A depth camera of 75 g looks out level from a delivery robot's body, and this part hangs it under a 3 mm steel deck. The camera is 90 mm wide, 25 high and 25 deep, has two M3 threads 45 mm apart in its back, and must sit with its middle 37 mm below the deck's underside and its back 160 mm from the robot's upright axis, facing outward. Above the deck, screw heads find room only between 161 and 181 mm from that axis; the robot shakes the camera as it crosses thresholds, and 2,000 brackets are made a year.

One fold does the job: a foot under the deck and a leg down behind the camera. It is cut by laser from 2 mm steel sheet, folded and zinc-plated, with no tooling.

The foot points outward, over the camera. Its fixing holes then lie 169 mm out, in the band where screw heads have room above the deck. They take self-clinching M3 nuts, so the bracket with its camera is slid in under the deck and screwed from above with one hand.

The leg's outer face is at 160 mm and carries two 3.4 mm holes at the camera's pitch. It is 57 mm wide, 6 mm beyond each hole, which also makes it stiff. The leg alone gives 3 x 210,000 x 38 / 37³ = 470 N/mm. The foot also bends, over the 10 mm between the leg and its screws, and together they give 210,000 x 38 / (37³ / 3 + 10 x 37²) = 260 N/mm. The 75 g camera would then shake at just under 300 Hz, and somewhat lower still because its weight stands ahead of the leg: far above what the wheels excite.

The part in CadQuery (millimetres):

```python
"""Lower camera bracket, drawn upside down: z counts downward from the deck's underside, y outward from the robot's axis."""

import cadquery as cq

CLEAR = {3: 3.4, 4: 4.5, 5: 5.5, 6: 6.6}  # ISO 273 medium
LIGHT_T = 2
CABIN_DECK_Z = 493
CAMERA_Y = 160
CAMERA_PITCH = 45
LOW_CAMERA_Z = 456
CAMERA_FEET = [(-20, 169), (20, 169)]
CLINCH = {3: 4.2, 4: 5.4, 5: 6.4}  # holes for self-clinching nuts and standoffs


def folded(t, back, end, top):
    """Section of sheet folded from the foot up into the back; the inside radius is one thickness."""
    return (
        cq.Workplane("YZ")
        .moveTo(end, 0)
        .lineTo(back + t, 0)
        .tangentArcPoint((back - t, 2 * t), relative=False)
        .lineTo(back - t, top)
        .lineTo(back, top)
        .lineTo(back, 2 * t)
        .tangentArcPoint((back + t, t), relative=False)
        .lineTo(end, t)
        .close()
    )


height = CABIN_DECK_Z - LOW_CAMERA_Z

bracket = folded(LIGHT_T, CAMERA_Y, CAMERA_FEET[0][1] + 6, height + 8).extrude(CAMERA_PITCH / 2 + 6, both=True)

foot_holes = cq.Workplane("XY").pushPoints(CAMERA_FEET).circle(CLINCH[3] / 2).extrude(LIGHT_T)

camera_holes = (
    cq.Workplane("XZ", origin=(0, CAMERA_Y, height))
    .rarray(CAMERA_PITCH, 1, 2, 1)
    .circle(CLEAR[3] / 2)
    .extrude(LIGHT_T)
)

result = bracket.cut(foot_holes).cut(camera_holes)
```
